We need a plate that fixes a robot arm's foot to a welding table whose holes don't match it. Take the plate's centre as datum.

- **Table:** M8 threads at the corners of a 198 mm square. Nothing may stand above the plate there.
- **Foot:** 149 mm across, on top. Four M8×30 screws on a 132 mm circle at 0, 90, 180 and 270° reach 11.5 mm below it. Two 8×16 mm dowels on the same circle at 135 and 315° locate it and must stand 6 mm proud.
- **Room:** 250 mm square on the table.
- **Load:** up to 157 N m of overturning or twist, reversing all day. The foot may be taken off and refitted often.
- **Surroundings:** spatter and grinding dust.

1,000 a year.

The plate has to give a flat seat, strong threads and a repeatable position. I use S235 steel: it takes spatter, and M8 threads in it survive refitting better than in aluminium. It is plasma cut, then milled and drilled in a jig, and blackened.

A 220 mm square leaves 3.5 mm outside the 15 mm counterbores at the corners. These are 9 mm deep, so an 8 mm screw head lies 1 mm below the surface. 157 N m loads each pair of table screws with 157 / 0.198 = 793 N, which is little for M8.

The plate is 28 mm thick. The foot's threads go right through. The dowel holes are reamed to 7.98 mm and 10 mm deep, which holds the pins by a press fit and leaves 6 mm standing. Top edges and counterbores have 0.5 mm chamfers.

The model, in CadQuery:

```python
"""Adapter plate."""

import cadquery as cq

PRESS = 0.01  # dowels in their reamed holes
LEAD = 0.5  # lead-in chamfer
METRIC = {8: (1.25, 6.8, 9, 13, 6)}
PLATE, PLATE_T, PLATE_CORNER, PLATE_PITCH, PLATE_SEAT = 220, 28, 6, 198, 9
FOOT_CIRCLE = 66
FOOT_PIN = (8, 16)
FOOT_PIN_ANGLES = (135, 315)
FOOT_PIN_PROUD = 6


def reamed(d, depth):
    """Cutter for a blind reamed hole with its drill point, down from the origin."""
    r, core = d / 2, round(d - 0.2, 1) / 2
    return (
        cq.Workplane("XZ")
        .polyline([
            (0, 0.2), (r, 0.2), (r, -depth), (core, -depth),
            (core, -depth - 1), (0, -depth - 1 - 0.6 * core),
        ])
        .close()
        .revolve(360, (0, 0, 0), (0, 1, 0))
    )


plate = (
    cq.Workplane("XY")
    .rect(PLATE, PLATE)
    .extrude(PLATE_T)
    .edges("|Z")
    .fillet(PLATE_CORNER)
    .faces(">Z")
    .edges()
    .chamfer(LEAD)
)

# table screws
plate = (
    plate.faces(">Z")
    .workplane(origin=(0, 0, PLATE_T))
    .rarray(PLATE_PITCH, PLATE_PITCH, 2, 2)
    .cboreHole(METRIC[8][2], 15, PLATE_SEAT)
)

# foot screws, M8 threads at their nominal diameter
plate = (
    plate.faces(">Z")
    .workplane(origin=(0, 0, PLATE_T))
    .polarArray(FOOT_CIRCLE, 0, 360, 4)
    .hole(8)
)

# foot pins
pin = reamed(FOOT_PIN[0] - 2 * PRESS, FOOT_PIN[1] - FOOT_PIN_PROUD)
for angle in FOOT_PIN_ANGLES:
    plate = plate.cut(
        pin.translate((FOOT_CIRCLE, 0, PLATE_T)).rotate((0, 0, 0), (0, 0, 1), angle)
    )

# the counterbores are the widest circles on the top face
result = plate.faces(">Z").edges(cq.selectors.RadiusNthSelector(-1)).chamfer(LEAD)
```
